- The handle cover of a lever-operated water sprayer, held in a wet hand all day.
- It surrounds a 14 mm brass tube that carries water at up to 80 °C.
- Datum: the top of the valve block, on the tube's axis. The grip fills the 114 mm from there up to the 23 mm collar of the inlet fitting, and is trapped between them.
- At each end an 18 mm brass boss reaches 15 mm inside.
- The block has a hole, 3.3 mm wide and 3.5 deep, 11.2 mm in front of the axis, to stop the grip turning.
- A 2 mm wire ring pivots on the left-right axis, 3.5 mm below the top; its two legs reach in to 8.8 mm from the centre.
- The squeezed lever stops against the grip; a hard squeeze is 100 N.
- Yearly need: 3,000.

Nylon keeps the hand off the hot tube and is light, so the grip is injection moulded in PA6-GF30. Inside, 16.7 mm at mid-length leaves an air gap of over 1 mm round the tube.

The bore widens from there to 18.7 mm at both ends. That gives draft to two cores, one from each end, and still clears the 18 mm bosses at their full depth. The mould splits lengthwise and opens along the ring's pivot, so the two 2.3 mm pivot holes lie along the pull.

Six rounded ribs, 17.5 mm apart, swell from 20.8 to a little over 23 mm and give wet fingers a hold. The wall is thinnest, about 1.2 mm, in the top waist. A plain 23.5 mm band above it carries the ring.

A 3 mm peg at the bottom enters the block's hole and keys the grip, so no screw is needed.

The part in CadQuery (millimetres):

```python
"""Grip."""

import cadquery as cq

BOSS_D = 18
GRIP_D, GRIP_WAIST, GRIP_LEN, GRIP_RIBS = 23.5, 20.8, 114, 6
GRIP_MOUTH, GRIP_THROAT, PEG_X, PEG_D, PEG_LEN = BOSS_D + 0.7, BOSS_D - 1.3, 11.2, 3, 3
RING_HOLE = 2.3
RING_Z = -3.5


def outline(*corners):
    """A closed sketch through corners (diameter, z)."""
    points = [(d / 2, z) for d, z in corners]
    return cq.Sketch().polygon([*points, points[0]])


def turned(sketch):
    """A round body about Z from a sketch of its half section."""
    return cq.Workplane("XZ").placeSketch(sketch).revolve(360, (0, 0, 0), (0, 1, 0))


step = (GRIP_LEN - 9) / GRIP_RIBS / 2
ribs = [(GRIP_D + 0.6 if k % 2 else GRIP_WAIST, k * step) for k in range(1, 2 * GRIP_RIBS + 1)]
section = (
    outline((GRIP_MOUTH, 0), (GRIP_WAIST + 1, 0), *ribs, (GRIP_D, GRIP_LEN - 7.5), (GRIP_D, GRIP_LEN),
            (GRIP_MOUTH, GRIP_LEN), (GRIP_THROAT, GRIP_LEN / 2))
    .vertices(">X")  # the rib crests
    .fillet(22)
    .reset()
)

peg_section = (
    outline((0, -PEG_LEN), (PEG_D, -PEG_LEN), (PEG_D, 2 * PEG_LEN), (0, 2 * PEG_LEN))
    .vertices(">X and <Y")
    .fillet(0.5)
    .reset()
    .vertices(">X and >Y")
    .fillet(1.2)
    .reset()
)
peg = turned(peg_section).translate((PEG_X, 0, 0))  # keys it to the valve body

ring_hole = (
    cq.Workplane("XZ")
    .center(0, GRIP_LEN + RING_Z)
    .circle(RING_HOLE / 2)
    .extrude(GRIP_D, both=True)
)

result = turned(section).union(peg).cut(ring_hole)
```
